The front of a router's bed needs a support across its full width; there is one on each machine, 60 a year. Taking the underside of this support as datum, the bed's two side tubes rest on it 180 mm higher, each 150 mm wide and centred 425 mm from the middle, and with the loaded table at the front they bring down about 26 kN, half on each side. Its ends are closed by welded plates 10 mm thick, whose outer faces lie 500 mm from the middle and carry levelling feet at 562 mm.

A single hollow section across the bed does the job: S235, 260 mm along the bed, 180 mm high and 10 mm thick. Its height fills the space under the side tubes exactly, so no packing is needed. It is sawn to 980 mm, which leaves 10 mm for the closing plate at each end.

The width is set by the stock sizes: EN 10210 lists 260 x 180 and 300 x 200, but no 300 x 180, and the 300 x 200 would stand 20 mm too high. The closing plates' designer is asked to make them 260 mm wide too, to match the tube.

The load is modest. Each side brings 13 kN at 137 mm from its foot, or 1.8 kN·m. Over a section modulus of 483,000 mm³ that is about 3.7 MPa, so the leg hardly bends and the rails above stay level.

Once both plates are welded on, the tube is sealed. A 9 mm hole in the middle of the underside lets hot air out during welding, and can't be seen in use.

CAD program (build123d, mm):

```python
"""Bed leg. X runs across the bed; the origin is in the middle of the tube, 90 mm above its underside."""

from build123d import *

UP = Vector(0, 0, 1)
CUT = Mode.SUBTRACT


def pm(*sizes):
    """Each size to both sides of the middle."""
    return [side * size for size in sizes for side in (-1, 1)]


PLATE = 10
BASE_LOW = 65
BASE_H = 120
BASE_TOP = BASE_LOW + BASE_H
SEAT = (240, 100, 30)
BED_TUBE_W = 150
Y_RAIL_X = 425
BED_LOW = BASE_TOP + 2 * SEAT[2]
BED_X = Y_RAIL_X + BED_TUBE_W / 2
LEG_W = 260  # stock section 260 x 180 x 10
LEG_H = BED_LOW - BASE_LOW


def rods(points, way, d, length, mode=Mode.ADD):
    with Locations(*[Plane(p, z_dir=way) for p in points]):
        Cylinder(d / 2, length, align=(Align.CENTER, Align.CENTER, Align.MIN), mode=mode)


def holes(points, way, d, depth):
    rods(points, way, d, depth, CUT)


def box_tube(w, h, wall, ends, mitres=(0, 0), plane=Plane.YZ):
    """EN 10210 hollow section; mitres are for tubes along X."""
    with BuildSketch(plane.offset(ends[0] - w)) as section:
        RectangleRounded(w, h, 1.5 * wall)
        RectangleRounded(w - 2 * wall, h - 2 * wall, 0.5 * wall, mode=CUT)
    extrude(section.sketch, ends[1] - ends[0] + 2 * w)
    for end, mitre, keep in zip(ends, mitres, (Keep.TOP, Keep.BOTTOM)):
        split(bisect_by=Plane(plane.z_dir * end, z_dir=plane.z_dir.rotate(Axis.Z, -mitre)), keep=keep)


with BuildPart() as leg:
    box_tube(LEG_W, LEG_H, PLATE, pm(BED_X - PLATE))
    holes([(0, 0, -LEG_H / 2)], UP, 9, PLATE)  # vent

result = leg.part
```
